Buffer that drips under a plate washer's moving tray must be caught and led to a drain. Coordinates in mm: x right, y back, z up.

- The pan is stuck on a steel deck, at z 66 at y 2, which falls 1 degree to the rear and ends at y 236. Behind that it must still catch drips from hose joints as far as the rear panel at y 335.5.
- Side limits: x −162 and 0. Behind y 250 a pump fills everything left of x −90.
- The tray's underside passes at z 72.
- Its posts, 9 in diameter, run in two deck slots 193 × 12, centred at x −137 and −28, y 131.5. No liquid may enter these.
- A motor under the rear part reaches z 59.7.
- The drain elbow has a 14.9 spigot and sits at x −13, y 321. If it blocks, liquid must leave over the base's slots at x −48, y 313.
- Salt buffer; 300 a year.

A wide, shallow tray with ridges needs no injection mould at 300 a year. It is vacuum-formed from ABS sheet over a male tool, with 3 degrees of draft and a wall of about 1.6 mm. ABS takes salt water, and the elbow can be bonded in.

The rim is level at z 71, 1 mm under the tray, while the floor follows the deck. The pan is therefore 3.3 mm deep at the front and about 9 mm at the rear, where the water collects. Round each post slot a ridge rises to the same level, and its opening leaves the posts 1.5 mm on each side.

Behind y 244 the pan narrows to x −74 to pass the pump. Past the deck's end it carries itself, just above the motor. A 15 mm hole takes the drain. The overflow is a standpipe formed in the floor, with its top at z 67. That is 4 mm below rim and ridges, so a blocked pan spills there first.

CAD program (FreeCAD, mm):

```python
"""Drip pan."""

import FreeCAD as App
import Part
from FreeCAD import Vector
from math import radians, sqrt, tan


def pair(half, middle=0):
    return (middle - half, middle + half)


LEFT = -165
BACK = 337
DECK = 66
PLINTH_FRONT = 2
SHEET = 1.5
BEND_R = 1.5
BEND = BEND_R + SHEET
REAR = BACK - SHEET
FALL = 1
DECK_AT = (App.Placement(Vector(0, PLINTH_FRONT, DECK), App.Rotation(Vector(1, 0, 0), -FALL))
           * App.Placement(Vector(0, -PLINTH_FRONT, 0), App.Rotation()))
DRAIN = (-48, 313)
BAY_X = LEFT / 2
TRAY_Z = 72
POST_X = 54.5
POST_Y = 17
TRAY_RANGE = (-57, 88)
CARRIAGE_Y = 116
SLOT_W = 12
SLOT_Y, SLOT_L = CARRIAGE_Y + sum(TRAY_RANGE) / 2, TRAY_RANGE[1] - TRAY_RANGE[0] + 2 * POST_Y + SLOT_W + 2
PAN_X, PAN_Y, PAN_STEP, PAN_RIM = (-160, -0.5), (PLINTH_FRONT + 0.5, REAR - 2), (-74, 244), TRAY_Z - 1
PAN_WALL, PAN_R, PAN_FILLET, PAN_DRAFT, PAN_TAPE = 1.6, 8, 3, 3, 0.1  # it is stuck to the deck with transfer tape
OUTFALL_D = 15
OUTFALL_AT = DECK_AT * App.Placement(Vector(-13, 321, PAN_TAPE), App.Rotation())
OVERFLOW_D, OVERFLOW_DROP = 24, 4  # a standpipe over the base's slots, lower than rim and ridges
OVERFLOW_AT = App.Placement(Vector(*DRAIN, PAN_RIM - OVERFLOW_DROP), App.Rotation())


def on_deck(y, under=0):
    """The y and z of a point of the falling deck, or so far under it."""
    point = DECK_AT.multVec(Vector(0, y, -under))
    return point.y, point.z


def pan_outline(inset, z):
    """The pan's stepped outline with its rounded corners, at height z."""
    left, right = PAN_X[0] + inset, PAN_X[1] - inset
    front, back = PAN_Y[0] + inset, PAN_Y[1] - inset
    step_x, step_y = PAN_STEP[0] + inset, PAN_STEP[1] - inset
    outer, inner = PAN_R - inset, PAN_R + inset
    corners = [
        (Vector(left, front, z), outer),
        (Vector(right, front, z), outer),
        (Vector(right, back, z), outer),
        (Vector(step_x, back, z), outer),
        (Vector(step_x, step_y, z), inner),
        (Vector(left, step_y, z), outer),
    ]
    arcs = []
    for i, (corner, r) in enumerate(corners):
        u = (corners[i - 1][0] - corner).normalize()
        v = (corners[(i + 1) % len(corners)][0] - corner).normalize()
        arcs.append((corner + u * r, corner + (u + v) * (r * (1 - sqrt(0.5))), corner + v * r))
    edges = []
    for i, arc in enumerate(arcs):
        edges.append(Part.Arc(*arc).toShape())
        edges.append(Part.makeLine(arc[2], arcs[(i + 1) % len(arcs)][0]))
    return Part.Wire(edges)


def slot_outline(x, inset, z):
    """The outline round a slot of the deck, at height z."""
    r = SLOT_W / 2 + inset
    front, back = pair((SLOT_L - SLOT_W) / 2, SLOT_Y)
    a, b = Vector(x + r, front, z), Vector(x + r, back, z)
    c, d = Vector(x - r, back, z), Vector(x - r, front, z)
    return Part.Wire([
        Part.makeLine(a, b),
        Part.Arc(b, Vector(x, back + r, z), c).toShape(),
        Part.makeLine(c, d),
        Part.Arc(d, Vector(x, front - r, z), a).toShape(),
    ])


def pan_body(inset):
    """The pan as a solid, inset from its underside, with a ridge over each slot of the deck and the overflow's standpipe."""
    deep = PAN_RIM - on_deck(BACK)[1]
    spread = deep * tan(radians(PAN_DRAFT))
    pipe, lip = OVERFLOW_D - 2 * (PAN_WALL - inset), inset - PAN_WALL

    body = Part.makeLoft([pan_outline(inset + spread, PAN_RIM - deep), pan_outline(inset, PAN_RIM)], True, True)
    for x in pair(POST_X, BAY_X):
        body = body.cut(Part.makeLoft(
            [slot_outline(x, inset + spread, PAN_RIM - deep), slot_outline(x, inset, PAN_RIM)], True, True))

    top = OVERFLOW_AT.Base + Vector(0, 0, lip)
    standpipe = Part.makeCone(pipe / 2 + spread, pipe / 2, deep, top - Vector(0, 0, deep))
    standpipe = standpipe.makeFillet(
        PAN_FILLET + lip, [e for e in standpipe.Edges if e.CenterOfMass.z > top.z - 0.1])
    body = body.cut(standpipe)

    floor = PAN_TAPE + inset
    below = Part.makeBox(220, 420, 20, Vector(-190, -40, floor - 20))
    body = body.cut(below.transformed(DECK_AT.toMatrix()))
    to_deck = DECK_AT.inverse()
    floor_edges = [e for e in body.Edges
                   if all(abs(to_deck.multVec(v.Point).z - floor) < 1e-3 for v in e.Vertexes)]
    return body.makeFillet(PAN_FILLET - inset, floor_edges)


pan = pan_body(0).cut(pan_body(PAN_WALL))
for place in (OUTFALL_AT, OVERFLOW_AT):
    hole = Part.makeCylinder(OUTFALL_D / 2, 2 * BEND, Vector(0, 0, -BEND))
    pan = pan.cut(hole.transformed(place.toMatrix()))

result = pan
Part.show(result)
```
